A press frame has a service opening in its left side plate, with heavy moving parts behind it. It needs a cover that keeps hands out and that one person can take off with a hand tool.

Requirements:
- Six M6 threads in the flat 10 mm side plate: two columns 366 mm apart, at heights of 0, 365 and 730 mm from the lowest pair.
- The opening is 320 mm wide, midway between the columns, and runs from 40 to 700 mm above the lowest pair.
- Stay within 20 mm below the lowest pair, where the plate ends, and within 40 mm outside either column, where a water fitting sits.
- Indoor workshop with oil mist and knocks from feet and trolleys. It is a visible face of the machine.
- 300 a year.

The side plate is already flat and stiff, so the cover can be a flat sheet with no folds. I use 2 mm DC01, laser-cut, with its edges broken by hand and then powder-coated for the oil mist and for looks.

The sheet is 400 x 760 mm. It laps the opening by 40 mm at the sides, 46 mm at the top and 54 mm at the bottom. Its lower edge lies 14 mm under the lowest screws, inside the 20 mm allowed, and the sides reach 17 mm past the screw columns.

It weighs about 4.8 kg, which one person can hold while undoing the last screw. Six 6.6 mm holes take M6 button-head screws, so removing it needs one hex key.

The part in build123d (millimetres):

```python
"""Side panel. Its origin is the middle of the lower edge, on the face that lies against the side plate: 14 under the lowest screws, with Z up and -X out of the machine.

FRAME_X, PANEL_Z and SIDE_SCREWS are places in the whole machine, whose Z starts at the floor.
"""

from build123d import *

LEFT = (-1, 0, 0)
SIDES, CUT = (-1, 1), Mode.SUBTRACT
LOW = (Align.CENTER, Align.CENTER, Align.MIN)
DEBURR = 0.3  # the edges of plates, panels and castings that are too large to tumble are broken by this much
CLEAR = {4: 4.5, 5: 5.5, 6: 6.6, 8: 9, 10: 11, 12: 13.5, 16: 17.5, 20: 22}  # ISO 273


def shifted(places, x=0, y=0, z=0):
    return [(p[0] + x, p[1] + y, p[2] + z) for p in places]


def block(x, y, z, r=0, edge=0, mode=Mode.ADD):
    """A box between these bounds; r rounds its upright edges, edge breaks all of them."""
    with BuildPart(mode=Mode.PRIVATE) as box:
        with Locations((sum(x) / 2, sum(y) / 2, sum(z) / 2)):
            Box(*[abs(b - a) for a, b in (x, y, z)])
        if r:
            fillet(box.edges().filter_by(Axis.Z), r)
        if edge:
            chamfer(box.edges(), edge)
    add(box.part, mode=mode)


def both(half):
    return -half, half


def boss(places, way, d, length, mode=Mode.ADD):
    with Locations(*[Plane(p, z_dir=way) for p in places]):
        Cylinder(d / 2, length, align=LOW, mode=mode)


def drill(places, way, *steps):
    """Holes of steps (diameter, depth) from their mouths."""
    for d, depth in steps:
        boss(places, way, d, depth, CUT)


def deburr(piece, t, edge):
    """Breaks the cut edges of a sheet of that thickness on both its faces, round holes apart."""
    def sharp(e):
        sides = [face.normal_at(e @ 0.5) for face in faces if e in face.edges()]
        return len(sides) == 2 and abs(sides[0].dot(sides[1])) < 0.1

    if edge:
        faces = piece.faces()
        chamfer([e for e in piece.edges() if not e.is_closed and abs(e.length - t) > 0.01 and sharp(e)], edge)


FRAME_X = 305
SHEET = 2
PANEL_Z = 126
SIDE_PANEL = (400, 760)
SIDE_SCREWS = [(-FRAME_X, s * 183, z) for s in SIDES for z in (140, 505, 870)]
edge = DEBURR

with BuildPart() as panel:
    block((-SHEET, 0), both(SIDE_PANEL[0] / 2), (0, SIDE_PANEL[1]))
    drill(shifted(SIDE_SCREWS, FRAME_X, 0, -PANEL_Z), LEFT, (CLEAR[6], SHEET))
    deburr(panel, SHEET, edge)

result = panel.part
```
